Needed: the closed end of a welded hydraulic cylinder, 120 a year. It joins the barrel to the eye that the cylinder swings on, and shuts in the oil.

Heights are from the axis of the eye's pin:
- The eye, 80 wide and 50 thick, ends at 40, where it is bevelled for welding.
- The barrel, 80 bore and 100 outside, begins at 52, with a 7 mm weld bevel on its outer edge.
- An oil port enters the barrel at 88, through a welded boss of 28 diameter.
- The piston's hub, 50 in diameter, comes down to 82 and rests on the cap.
- Pressure is 170 bar, and at full stroke the barrel pulls on the cap with 85 kN.
- No weld but the boss's own may come closer than 15 to it.

Two welds meet on this piece, so it is S355, turned from bar in one simple shape: a disc of 100 diameter from 40 to 52, and a spigot from 52 to 82.

The spigot is the main choice. A flat disc would need the barrel to end up by the port, with the seam's heat beside the boss. Filling the bore for 30 mm lets the seam stay down between 52 and 59, and the boss begins at 88 - 14 = 74, so 15 remain. The spigot also centres the barrel while it is welded: at 79.7 it enters the 80 bore freely.

Its top is the piston's stop, with 42 of solid steel down to the eye. The seam's throat of about 7 on a mean diameter of 93 carries 85 kN at 85,000 / (π × 93 × 7) = 42 MPa. The edges are broken by 1 mm.

The part in build123d (millimetres):

```python
"""Folding cap."""

from build123d import *

FOLD_TUBE_D = (80, 100)
CAP_Z = (40, 52, 82)


def outline(*corners):
    with BuildSketch() as shape:
        Polygon(*corners, align=None)
    return shape.sketch


def lathe(*corners):
    """Half section (radius, z) of a turned piece."""
    return Plane.XZ * outline(*corners)


tube = FOLD_TUBE_D

spigot, outside = tube[0] / 2 - 0.15, tube[1] / 2
with BuildPart() as cap:
    revolve(lathe((0, CAP_Z[0]), (outside - 1, CAP_Z[0]), (outside, CAP_Z[0] + 1), (outside, CAP_Z[1]), (spigot, CAP_Z[1]), (spigot, CAP_Z[2] - 1), (spigot - 1, CAP_Z[2]), (0, CAP_Z[2])), Axis.Z)

result = cap.part
```
